The air that cools an electrics cabinet leaves through louvres in its steel end door. We need something on the door's inner face to hold a filter mat over them, so that the mat can be changed by hand without tools. Thirty a year.

Datum is the middle of the louvre field. The louvres stand in four columns at x = -111, -37, 37 and 111, each 58 wide, and fill y = -59.5 to 59.5. The mat is 310 × 150 and 15 thick, and should be pressed to about 12. A stiffening bar, 16 high and 6 thick, runs level across the door's inner face at y = -31, past both ends of the mat. The holder is fixed to the door for good and is painted with it. The air carries fine dust.

A shallow channel does this with one piece. Its two long edges are folded toward the door and leave 12 mm of depth, so the 15 mm mat is lightly squeezed and seals against the door. Inside it is 152 wide for a mat of 150.

Both short ends stay open. The mat slides out sideways, and the door's stiffening bar passes straight through.

I cut it from 1 mm DC01, which welds to the steel door and takes the same powder coat. The load is only the mat's own spring, so thicker sheet would add nothing. Four windows of 64 × 126 stand over the four louvre columns and clear the louvres by at least 3 mm on every side. The 10 mm bars between them keep the mat from bulging into the cabinet. The bends have a 1 mm inner radius.

The model, in CadQuery:

```python
"""Mat pocket."""

import cadquery as cq

MAT_T = 12
OUTLET_MAT = (310, 150)
BAY_T = 1


def mat_pocket():
    """A channel with windows; the mat slides in from the side."""
    x, y = OUTLET_MAT[0] / 2, OUTLET_MAT[1] / 2
    inside = (
        cq.Workplane("XY", origin=(0, 0, BAY_T))
        .box(2 * x, 2 * (y + BAY_T), MAT_T, centered=(True, True, False))
        .edges("|X and <Z")
        .fillet(BAY_T)
    )
    windows = (
        cq.Workplane("XY")
        .rarray(74, 1, 4, 1)
        .rect(64, 2 * y - 24)
        .extrude(BAY_T)
        .edges("|Z")
        .fillet(4)
    )
    return (
        cq.Workplane("XY")
        .box(2 * x, 2 * (y + 2 * BAY_T), MAT_T + BAY_T, centered=(True, True, False))
        .edges("|X and <Z")
        .fillet(2 * BAY_T)
        .cut(inside)
        .edges("|Y and >Z")
        .fillet(1)
        .cut(windows)
    )


result = mat_pocket()
```
